Two halves of a floor machine stand side by side and are tied together at each end by one of these members. Crews take them off to carry the halves separately.

Measure from the member's middle. Each half offers a flat steel pad, 100 mm long and 30 mm high, centred 386 mm to either side. Each pad has two M12 threads, 30 mm either side of its own centre, at mid height. The bolts go in horizontally from outside.

The worst case is someone lifting one half with the other still attached. Each member then sees 520 N m of bending in the vertical plane at a pad's inner edge, and 720 N of shear.

Wet cement gets everywhere. Quantity: 200 a year.

Bending over a 672 mm gap between pads calls for a hollow section. A 40 × 40 × 2 mm S235 tube has a section modulus of about 3.5 cm³, so 520 N m gives 149 MPa, or 160 at the inner bolt's holes; the yield is 235. It is sawn to 872 mm, which covers both pads fully, and powder coated against the cement.

Tightening an M12 bolt through a 2 mm tube would crush it. At each of the four bolts both walls are therefore drilled 20.1 mm for a welded-in sleeve that takes the clamping. The holes are countersunk to 23 mm so that the weld can be dressed flush and the bar sits flat on its pad.

Open ends would let wet cement into the tube, where the powder hardly reaches and about a litre could set. A 2 mm plate is therefore welded over each end, which brings the bar to 876 mm, and the walls have no openings but the sleeves' holes. One plate has a 4 mm vent, which lets hot air out while the bar is welded and the powder baked, and is plugged after coating. The plates' welds are dressed flush on the pads' side too, since the tube ends level with the pads. The holes are drilled in a jig, since all four must meet fixed threads.

The part in CadQuery (millimetres):

```python
"""Link bar. Its length runs along z from its middle; in use y points up, and x outward from the pads."""

import cadquery as cq

SIDES = (-1, 1)
UNIT_Y = 386
TUBE = 40
TUBE_R = 4
LINK_PAD = (100, 30, 20)
LINK_BOLT_Y = 30
LINK_WALL = 2
LINK_L = 2 * UNIT_Y + LINK_PAD[0]
END_PLATE_T, END_VENT = 2, 4  # the vent is plugged after coating
LINK_SLEEVE = (20, 3.5)
SLEEVE_PLAY = 0.1
SLEEVE_SINK = 3  # the sleeves are welded into countersinks this much wider, and dressed flush


def oblong(w, r, length):
    """A square bar along z, centred, with rounded corners."""
    return cq.Workplane("XY").box(w, w, length).edges("|Z").fillet(r)


link_bar = oblong(TUBE, TUBE_R, LINK_L).cut(
    oblong(TUBE - 2 * LINK_WALL, TUBE_R - LINK_WALL, LINK_L + TUBE)
)

# A hole in both walls of the square tube, at each station along it.
stations = [(0, u * UNIT_Y + s * LINK_BOLT_Y) for u in SIDES for s in SIDES]
hole_d = LINK_SLEEVE[0] + SLEEVE_PLAY
for wall in ("<X", ">X"):
    link_bar = (
        link_bar.faces(wall)
        .workplane(origin=(0, 0, 0))
        .pushPoints(stations)
        .cskHole(hole_d, hole_d + SLEEVE_SINK, 90, depth=4)
    )

# a plate is welded over each end, and dressed flush; one has the vent
end_plate = oblong(TUBE, TUBE_R, END_PLATE_T)
vented_plate = end_plate.faces(">Z").workplane(origin=(0, 0, 0)).hole(END_VENT)
plate_z = (LINK_L + END_PLATE_T) / 2

result = link_bar.union(end_plate.translate((0, 0, -plate_z))).union(
    vented_plate.translate((0, 0, plate_z))
)
```
